A sweeper's formed ASA nose cowl ends in a thin, bare rim. Design the dark panel that finishes its lower edge and gives two white reflectors a flat seat.

- Rim: 3 mm thick and all in one plane. From the cowl's centreline (x) and its datum up the slope (y), its outer edge runs through (±71, −11), (±131, 33) and (±272, 59) mm, with rounded corners.
- The rim's plane leans back 25° from upright. The panel lies against the rim from behind and may not be wider than the rim, which measures 535 mm over its rounded corners.
- Reflectors: self-adhesive, 50 × 22 mm, centred at (±195, 26), tilted 10° so that they rise outward. They must be seen from ahead, below the rim.
- It carries only itself and the reflectors, in sun, rain and frost.
- 150 a year.

The rim is flat, so a flat panel can meet it all along. I cut it on a router from 3 mm ASA sheet. That's the cowl's own plastic: it stands sun, bonds well and expands at the same rate, so frost doesn't shear the glue line. In sun the dark panel gets hotter than the white cowl: 20 K more moves each end by 0.5 mm (262 × 20 × 0.000095), which a 1 mm line of elastic polyurethane adhesive takes up. No mould is needed. A laser won't do: it melts the edges of ASA and drives hydrogen cyanide out of it.

The panel is 524 mm wide, 5.5 mm less than the rim at each end. Its upper edge passes at least 8 mm inside the rim's wall, which gives adhesive room on the inside.

The lower edge drops to −22 mm in the middle and rises towards the ends. At the reflectors this leaves a visible strip about 46 mm high. A tilted reflector takes about 30 mm of it, so it sits on flat sheet with a margin all round. Corner radii run from 6 mm at the ends to 80 mm at the lower edge.

The model, in CadQuery:

```python
"""Cowl chin."""

import cadquery as cq

COWL_WALL = 3
CHIN_EDGE = [(150, -22, 80), (262, 30, 20), (262, 76, 6), (130, 44, 20)]

corners = CHIN_EDGE + [(-x, y, radius) for x, y, radius in CHIN_EDGE[::-1]]

result = (
    cq.Workplane("XY")
    .workplane(offset=-COWL_WALL / 2)
    .polyline([(x, y) for x, y, _ in corners])
    .close()
    .extrude(COWL_WALL)
)
for x, y, radius in corners:
    result = result.edges("|Z").edges(cq.selectors.NearestToPointSelector((x, y, 0))).fillet(radius)
```
